An upright M5 screw, tightened to 1 N·m, raises this nut to swing two clamp hooks at the end of an indoor bus plug, and the nut must not turn with it. From the end wall's outer face, a 2 mm bracket plate comes first, with an upright slot 6.3 mm wide; the screw's axis is 8.5 mm out, and the hooks, 3 mm thick with slots 8.3 mm wide, run at 13.5 to 16.5 and 16.8 to 19.8 mm, each pressing down with 500 N. The nut's centre starts 8 mm above the box's underside and has to rise at least 16 mm below a lock nut whose lower face is at 33.6 mm; 6,000 are needed a year.

Guide, thread and hook pin all lie on one line square to the wall, so the nut can be a stepped turning with its thread drilled across it. Free-cutting 11SMnPb30 suits the turning and the tapping; the finish is zinc.

A 6 mm peg, 2 mm long, runs in the bracket's slot. With the hooks at the other end, it keeps the nut from turning with the screw.

The body is 13 mm across and 11 long, which gives the M5 thread up to 13 mm of length. A thicker body would meet the lock nut sooner: at 13 mm the travel is 33.6 - 6.5 - 8 = 19.1 mm, 3 more than needed.

The 8 mm pin carries both hooks, and a groove beyond them takes an E-clip with 0.25 mm of play. At its root the pin sees (500 × 1.7 + 500 × 5)/50 = 67 MPa.

The model, in build123d:

```python
"""Draw nut. z points out of the box and y up; z = 0 is the body's inner face, 2.25 outside the end wall's outer face."""

from build123d import *

PLATE = 2
LEVER = 3
PLAY = 0.25  # running room between the bracket plate and the body
PIVOT_D = 8
TAIL_D = 6
JOGGLE = LEVER + 0.3
NUT_D = 13
NUT_LENGTH = 11
SCREW_OUT = 8.5
NUT_BORE_Z = SCREW_OUT - PLATE - PLAY
UP = (Align.CENTER, Align.CENTER, Align.MIN)
DOWN = (Align.CENTER, Align.CENTER, Align.MAX)


def make_ring(bore, outside, length):
    with BuildPart() as ring:
        Cylinder(outside / 2, length, align=UP)
        Hole(bore / 2)
    return ring.part


groove = NUT_LENGTH + JOGGLE + LEVER + 0.45
with BuildPart() as nut:
    Cylinder(TAIL_D / 2, PLATE, align=DOWN)
    Cylinder(NUT_D / 2, NUT_LENGTH, align=UP)
    Cylinder(PIVOT_D / 2, groove + 2.2, align=UP)
    chamfer(nut.edges().sort_by(Axis.Z)[-1], 0.4)
    with Locations((0, 0, groove)):
        add(make_ring(6, PIVOT_D, 0.75), mode=Mode.SUBTRACT)  # DIN 6799 6
    with Locations(Plane.XZ):
        with Locations((0, NUT_BORE_Z)):
            Hole(5 / 2)  # M5

result = nut.part
```
